Two small servo motors, side by side on one plate, drive the last two axes of a robot's wrist. Each needs a pinion, and the buyer wants a single part number for both.

Measured from the motors' mounting face:
- Shaft: 9 mm, keyed 3 mm wide, seat from a 13 mm shoulder at 11.5 mm to the shaft's end at 30.3 mm; M3 end thread with a 12 mm washer.
- First motor's wheel: teeth from 22 to 30 mm.
- Second motor's wheel: teeth from 12 to 20 mm.
- Both wheels, one behind the other on the same axis: module 1.5, 47 teeth, 20°, centre distance 52.5 mm.
- Each motor is fitted with its pinion on, through a 40 mm hole.

Peak torque is 2.2 N m at up to 5,000 rpm, in fluid grease. Yearly need: 2,000.

One part fits both motors if it can be turned end for end. The pinion is 19 mm long, 0.2 mm more than the shaft's seat, so that the end washer presses on it and not on the shaft. It has 9 mm of teeth at one end and a 10 mm hub at the other. With the teeth outward they lie at 21.5 to 30.5 mm; turned round, at 11.5 to 20.5 mm. Either way they overlap the 8 mm wheel by half a millimetre on each side.

The centre distance asks for 23 teeth of module 1.5. The tip diameter of 37.5 mm passes the 40 mm hole. The tooth force is only 2.2 / 0.01725 = 128 N, about 32 MPa at the root, so wear counts more than strength: 16MnCr5, hobbed and case-hardened.

The hub is 20 mm across, which leaves 3.8 mm over the keyway. It runs beside the other motor's wheel, 73.5 mm across its tips, and clears it by 52.5 - 36.75 - 10 = 5.75 mm. The end washer clamps whichever face is outward.

The part in CadQuery (millimetres):

```python
"""Wrist pinion. z runs from the toothed end, at 0, to the hub's end, at 19.

From the motors' mounting face, z = 0 lies at 30.5 mm with the teeth outward, and at 11.5 mm turned round.
"""

import math
import cadquery as cq

LEAD_IN = 0.5
BACKLASH = 0.04  # modules, off each gear; the shop has no gear grinder, so the hardened flanks are superfinished in a vibratory bowl

module, teeth, width = 1.5, 23, 9
bore, key = 9, 3  # the tilt motor's shaft and key
hub = (20, 10)  # diameter, length
length = width + hub[1]


def polar(radius, degrees):
    return radius * math.cos(math.radians(degrees)), radius * math.sin(math.radians(degrees))


def tooth_angle(module, teeth, r, backlash=BACKLASH):
    """Half the angle that a 20 degree involute tooth fills at radius r."""
    pitch = module * teeth / 2

    def involute(radius):
        a = math.acos(min(pitch * math.cos(math.radians(20)) / radius, 1))
        return math.tan(a) - a

    return math.degrees((math.pi / 2 - backlash) * module / 2 / pitch + involute(pitch) - involute(r))


def teeth_sketch(module, teeth):
    pitch = module * teeth / 2
    tip, root = pitch + module, pitch - 1.25 * module
    foot = max(pitch * math.cos(math.radians(20)), root + 0.3 * module)
    middle = (foot + tip) / 2

    def half(r):
        return tooth_angle(module, teeth, r)

    heel, step = half(foot) + math.degrees(0.16 * module / root), 360 / teeth
    sketch = cq.Workplane("XY").moveTo(*polar(root, -heel))
    for k in range(teeth):
        a = step * k
        if k:
            sketch = sketch.lineTo(*polar(root, a - heel))
        sketch = (
            sketch.lineTo(*polar(foot, a - half(foot)))
            .threePointArc(polar(middle, a - half(middle)), polar(tip, a - half(tip)))
            .threePointArc(polar(tip, a), polar(tip, a + half(tip)))
            .threePointArc(polar(middle, a + half(middle)), polar(foot, a + half(foot)))
            .lineTo(*polar(root, a + heel))
        )
    return sketch.close()


def key_tall(key):
    """DIN 6885: square up to 6 wide, then 8 x 7 and 10 x 8."""
    return min(key, key / 2 + 3)


def key_height(bore, key):
    return bore / 2 + key_tall(key) - key / 2 + 0.2


hub_body = (
    cq.Workplane("XY", origin=(0, 0, width))
    .circle(hub[0] / 2)
    .extrude(hub[1])
    .faces(">Z")
    .chamfer(LEAD_IN)
)

bore_body = (
    cq.Workplane("XZ")
    .polyline([
        (0, 0),
        (bore / 2 + LEAD_IN, 0),
        (bore / 2, LEAD_IN),
        (bore / 2, length - LEAD_IN),
        (bore / 2 + LEAD_IN, length),
        (0, length),
    ])
    .close()
    .revolve(360, (0, 0, 0), (0, 1, 0))
)

keyway = cq.Workplane("XY").box(key_height(bore, key), key, length, centered=(False, True, False))

wheel = teeth_sketch(module, teeth).extrude(width).union(hub_body).cut(bore_body).cut(keyway)

result = wheel
```
